A gripper holds long, flat housings by their edges. Each of its two fingers ends in a bar that spreads the grip over two pads; you design that bar.

Measure from the finger's centre. The finger is 22 mm wide and 10 thick, with two clearance holes for M4, 12 mm apart along the bar. Its screws are M4 x 16 and come from outside. The pads sit on the other side, 70 mm to the left and right. Each is 24 mm wide and has two M4 threads, 12 mm apart along the bar, whose screws also come from outside. The jaw presses with up to 140 N, shared by the pads, and they should give way by less than 0.5 mm. The bar adds to what the robot carries, so keep it light. 3,000 a year.

Each pad pushes back with 70 N, 59 mm from the finger's edge. That bends the bar across its thickness, in the direction of the grip.

A flat bar of 14 x 6 mm in 6061-T6 bends by 70 x 59³ / (3 x 69,000 x 252) = 0.28 mm, inside the half millimetre. At the finger's screws, where the threads weaken it, the stress is 70 x 64 / 60 = 75 MPa, about a quarter of the alloy's yield strength.

The 6 mm also suit the screws: M4 x 16 through a 10 mm finger leaves exactly that much thread. So the two middle holes are tapped, and no nuts stand between the pads. The four pad holes, at 64 and 76 mm, are plain 4.5 mm. The bar is 164 mm long and ends flush with the pads. It is milled from flat bar and anodised.

The model, in OpenSCAD:

```openscad
// Cross bar.

$fn = 96;

SCREW = 4;
CLEAR = 4.5;
BAR = [6, 164, 14];  // thickness, length, width
BAR_SCREWS = 12;
PAD_AT = 70;
PAD_PITCH = 12;
eps = 0.3;

module through_hole(d) {
    translate([0, 0, -eps])
        cylinder(d = d, h = BAR[0] + 2 * eps);
}

difference() {
    translate([-BAR[1] / 2, -BAR[2] / 2, 0])
        cube([BAR[1], BAR[2], BAR[0]]);

    // finger screws, tapped
    for (side = [1, -1])
        translate([side * BAR_SCREWS / 2, 0, 0])
            through_hole(SCREW);

    // pad screws
    for (side = [1, -1], k = [1, -1])
        translate([side * PAD_AT + k * PAD_PITCH / 2, 0, 0])
            through_hole(CLEAR);
}
```
